On the back of a drone's spray tank, a small lid covers a circuit board. The seal under that lid has to keep out wash water.

- The lid's edge is a rounded rectangle, 124 x 68 mm outside, with 7 mm corners and a 2.5 mm wall. It presses on a flat moulded plastic face.
- The lid's two screws stand outside the edge, 70 mm each side of the middle. Their bosses stop the lid 2 mm above the face.
- The board's posts stay within 54 mm of the middle lengthwise and 27 mm from the lid's centre line across.
- The lid may sit up to half a millimetre off centre.
- With only two screws, the closing force must be low.
- High-pressure washing, and splashes of crop-protection liquid.
- 30,000 a year.

Two screws can't press a solid rubber seal evenly along a thin lid of this length. Soft closed-cell foam closes with little force and makes up for a slightly warped edge.

The sheet is 3 mm thick and the bosses stop the lid at 2 mm, so the squeeze is always one third, however hard the screws are driven.

The frame is 126 x 70 mm outside and 4.5 mm wide. The lid's 2.5 mm wall therefore has 1 mm of foam on either side. The inside measures 117 x 61 mm and clears the posts. The corners follow the lid's, with 8 mm radius outside and 3.5 mm inside, so the width stays even all the way round.

A loose frame could slip out from under the lid's wall: with the lid half a millimetre off centre, only another half millimetre is left for the seal, and the board's posts stand 3.5 mm or more away from it. The sheet therefore has one self-adhesive face. The frame is stuck to the lid's edge in a jig, centred to within 1 mm, and moves with the lid, so the wall always lands fully on foam. With the lid off centre as well, the frame lies at most 1.5 mm out of place and still clears the posts by 2 mm.

A flat frame is die-cut from sheet in one stroke. Resistance to washing at full pressure is still to be tested.

The part in OpenSCAD (millimetres):

```openscad
// Adapter gasket.

$fn = 96;

SEAL_T = 3;  // foam sheet with one self-adhesive face, which is stuck to the lid's edge
SEAL_WIDE = 4.5;
LID_PLAN = [62, 430, 498];
LID_SCREWS = [70, 464];
LID_R = 7;
LID_EDGE = 1;  // the seal reaches this far beyond the lid's outline
eps = 0.01;

// The lid's outline moved inward; its corner radii follow.
module lid_outline(inset = 0) {
    offset(r = LID_R - inset)
        translate([-LID_PLAN[0] + LID_R, LID_PLAN[1] + LID_R])
            square([2 * (LID_PLAN[0] - LID_R), LID_PLAN[2] - LID_PLAN[1] - 2 * LID_R]);
}

module seal() {
    translate([0, -LID_SCREWS[1], 0])
        difference() {
            linear_extrude(height = SEAL_T)
                lid_outline(-LID_EDGE);
            translate([0, 0, -eps])
                linear_extrude(height = SEAL_T + 2 * eps)
                    lid_outline(SEAL_WIDE - LID_EDGE);
        }
}

seal();
```
